Two gear motors drive the wheels of a small robot. This part carries both by their front faces and closes the front of the gear box. Datum: x = 0 at the motors' faces, x toward the gears, y from the middle, z from the motor axes.

- Motors: 13 mm diameter, axes at y ±10.3. Each has a pilot 5.98 mm across and 1.5 mm long, and M1.6 threads 4.75 mm above and below its axis. Peak torque is 0.1 N m each.
- A 5 mm spacer turns on each shaft from x = 2 to 5.4, and an 8 mm gear hub begins at x = 5.7.
- The floor is at z = -8 and the deck at z = 9.5. Both have 2.2 mm holes at x = 2, y ±3.2. Their screws reach 5 mm in from below and 4 mm from above.
- Side walls stand at y ±20.
- Indoors, greased gears.
- 5 a year.

The plate has to place two motors accurately and also tie floor to deck. I mill it from 6061-T6 aluminium, 39.8 × 17.5 × 4 mm, which leaves 0.1 mm at each side wall.

Each motor centres in a 6 mm bore. The same bore gives the turning spacer 0.5 mm all round, so no second diameter is needed. At 4 mm thick, the plate stops 1.7 mm short of the gear hubs. An M1.6 cap head is 1.6 mm high and would leave only 0.1 mm there, so the motor screws are countersunk flush.

Two screws 9.5 mm apart hold each motor: 0.1 N m / 9.5 mm = 10.5 N each, which is little for M1.6. The M2 threads run into the top and bottom edges, in the middle of the thickness with 1 mm of metal on each side. They are 6 mm deep below and 5 mm above, 1 mm more than the screws reach.

The part in build123d (millimetres):

```python
"""Motor plate."""

from build123d import *

PITCH = {1.6: 0.35, 2: 0.4}
CLEAR = {1.6: 1.8, 2: 2.2}
SINK = {1.6: 3.2, 2: 4.5}
LEAD_IN = 0.3
FLANGE_T = 0.6
MITRE_BACK = 9.1
SEAT = MITRE_BACK + FLANGE_T
AXLE_Z = 15
BASE_Z = 4
BASE_T = 3
BASE_TOP = BASE_Z + BASE_T
BOX_HALF = 26
BLOCK_T = 6
DECK_Z = 24.5
MOTOR_PLATE_T = 4
MOTOR_PLATE_SCREW_Y = 3.2
DRIVE_Y = BOX_HALF - BLOCK_T - SEAT
DRIVE_PILOT = 6
DRIVE_SCREW_R = 4.75
X = Vector(1, 0, 0)
Z = Vector(0, 0, 1)
BELOW = (Align.CENTER, Align.CENTER, Align.MAX)
CUT = Mode.SUBTRACT


def facing(point, out, x_dir=None):
    return Location(Plane(origin=point, x_dir=x_dir, z_dir=out))


def block(xs, ys, zs, mode=Mode.ADD):
    with Locations((sum(xs) / 2, sum(ys) / 2, sum(zs) / 2)):
        Box(*[abs(b - a) for a, b in (xs, ys, zs)], mode=mode)


def drill(spots, out, d, depth):
    with Locations(*[facing(spot, out) for spot in spots]):
        Cylinder(d / 2, depth, align=BELOW, mode=CUT)


def tap(spots, out, d, depth):
    """A blind thread, with its core hole two pitches deeper."""
    drill(spots, out, d, depth)
    drill(spots, out, d - PITCH[d], depth + 2 * PITCH[d])


def countersink(spots, out, d, depth, mouth):
    with Locations(*[facing(spot, out) for spot in spots]):
        Cone(d / 2, mouth / 2, (mouth - d) / 2, align=BELOW, mode=CUT)
    drill(spots, out, d, depth)


def sunk(spots, out, d, depth):
    """Clearance holes for countersunk screws."""
    countersink(spots, out, CLEAR[d], depth, SINK[d])


def seat(spots, out, d, depth, both_ends=False):
    """A bore with a lead-in."""
    countersink(spots, out, d, depth, d + 2 * LEAD_IN)
    if both_ends:
        seat([Vector(spot) - out * depth for spot in spots], -out, d, depth)


low, high, half = BASE_TOP - AXLE_Z, DECK_Z - AXLE_Z, BOX_HALF - BLOCK_T - 0.1
with BuildPart() as plate:
    block((0, MOTOR_PLATE_T), (-half, half), (low, high))
    seat([(0, s * DRIVE_Y, 0) for s in (-1, 1)], -X, DRIVE_PILOT, MOTOR_PLATE_T)
    sunk([(MOTOR_PLATE_T, s * DRIVE_Y, t * DRIVE_SCREW_R) for s in (-1, 1) for t in (-1, 1)], X, 1.6, MOTOR_PLATE_T)
    tap([(MOTOR_PLATE_T / 2, s * MOTOR_PLATE_SCREW_Y, high) for s in (-1, 1)], Z, 2, 5)
    tap([(MOTOR_PLATE_T / 2, s * MOTOR_PLATE_SCREW_Y, low) for s in (-1, 1)], -Z, 2, 6)

result = plate.part
```
